This part is the rear pressure wall of a multistage water pump, and it holds the fixed half of the shaft seal. Measure rearward from the plane on which the last stage rests.

- **Stage:** 108 mm across, held by three blocks with 6 mm spigots, equally spaced at 59.15 mm radius.
- **Seal seat:** 27 mm diameter, its back at 22.6 mm. A 16 mm shaft runs through it.
- **Barrel:** 145 mm bore, sliding on from the front. Its 158 mm rim ends at 16 mm and shuts in an O-ring of 144 mm bore and 4 mm cord.
- **Motor bracket:** behind, with a 140.4 mm register, six ribs, a support ring 92 mm inside, and a 158 mm rim. A V-band draws the two rims together.
- **Load:** 10 bar out to 155 mm diameter, π × 77.5² × 1 MPa = 19 kN rearward.
- **Water:** clean, up to 60 °C, no rust allowed.
- **Quantity:** 20,000 a year.

The bracket stands close behind this wall and can take the 19 kN, so the cover only has to span between supports. That allows 2 mm 304 sheet, drawn and pierced, which suits 20,000 a year and does not rust.

Inside the 92 mm support ring nothing backs the sheet. There it slopes rearward as a cone, which resists the pressure better than a flat disc and also reaches back to the seal. The pocket is 27 mm in bore. Its 19 mm hole clears the shaft by 1.5 mm all round and leaves a floor behind the seat.

The outer shoulder is 144.6 mm across. It stretches the O-ring slightly and centres the barrel with 0.2 mm radial play. The corner behind it has a 2 mm radius, half the cord, so the ring beds into it. Inside, the shoulder fits the bracket's register with 0.1 mm play.

A flange out to 158 mm is trapped between the two rims, so the cover needs no screws of its own.

CAD program (FreeCAD, mm):

```python
"""Back cover."""

import math

import FreeCAD as App
import Part
from FreeCAD import Vector

TRIM = 2  # on the rims of pressings
RIM_X = 174
RIM_R = 79
COVER_X, COVER_T, SHOULDER_R, COVER_HOLE, CORD = 156, 2, 72.3, 19, 4
SEAL_X = 155
SEAL_L = 17
SEAT_D = 27
SEAT_L = 6.6
CUP_R = 54
TIES = 3
TIE_ANGLE = 30
BLOCK_D = 10
BLOCK_SPIGOT = (6, 3)
TIE_R = CUP_R + BLOCK_D / 2 + 0.15


def fillet_polyline(points, radii):
    """The edges of an open polyline with a radius at each inner corner."""
    edges = []
    start = points[0]
    for before, corner, after, radius in zip(points, points[1:], points[2:], radii):
        u = (before - corner).normalize()
        v = (after - corner).normalize()
        half = u.getAngle(v) / 2
        setback = radius / math.tan(half)
        first = corner + u * setback
        last = corner + v * setback
        middle = corner + (u + v).normalize() * (radius / math.sin(half) - radius)
        edges.append(Part.LineSegment(start, first).toShape())
        edges.append(Part.Arc(first, middle, last).toShape())
        start = last
    edges.append(Part.LineSegment(start, points[-1]).toShape())
    return edges


def sheet_section(points, radii, thickness):
    """The half section of a pressing: one face of the sheet, with a radius at each corner."""
    near = [Vector(x, 0, z) for x, z in points]
    directions = [(b - a).normalize() for a, b in zip(near, near[1:])]
    normals = [Vector(-d.z, 0, d.x) for d in directions]  # to the left of the line

    far = [near[0] + normals[0] * thickness]
    far_radii = []
    for i, radius in enumerate(radii):
        n1, n2 = normals[i], normals[i + 1]
        far.append(near[i + 1] + (n1 + n2) * (thickness / (1 + n1.dot(n2))))
        left_turn = n1.dot(directions[i + 1]) > 0
        far_radii.append(radius - thickness if left_turn else radius + thickness)
    far.append(near[-1] + normals[-1] * thickness)

    edges = fillet_polyline(near, radii)
    edges.append(Part.LineSegment(near[-1], far[-1]).toShape())
    edges += fillet_polyline(far[::-1], far_radii[::-1])
    edges.append(Part.LineSegment(far[0], near[0]).toShape())
    return Part.Face(Part.Wire(edges))


def trimmed(shell, hole, outside=200):
    """A pressing with its centre pierced and its rim trimmed."""
    part = shell.cut(Part.makeCylinder(hole / 2, 400, Vector(0, 0, -200)))
    return part.common(Part.makeCylinder(outside / 2, 400, Vector(0, 0, -200)))


def cover_shell():
    floor, flange = SEAL_X + SEAL_L + SEAT_L - COVER_X, RIM_X - COVER_T - COVER_X
    wet = [(0, floor), (SEAT_D / 2, floor), (SEAT_D / 2, floor - 9), (45, 0), (SHOULDER_R, 0), (SHOULDER_R, flange), (RIM_R + TRIM, flange)]
    section = sheet_section(wet, [2, 4, 6, 6, CORD / 2], COVER_T)
    return section.revolve(Vector(0, 0, 0), Vector(0, 0, 1), 360)


cover = trimmed(cover_shell(), COVER_HOLE, 2 * RIM_R)
for i in range(TIES):
    angle = math.radians(TIE_ANGLE + i * 360 / TIES)
    base = Vector(TIE_R * math.cos(angle), TIE_R * math.sin(angle), -200)
    cover = cover.cut(Part.makeCylinder(BLOCK_SPIGOT[0] / 2, 400, base))

result = cover
Part.show(result)
```
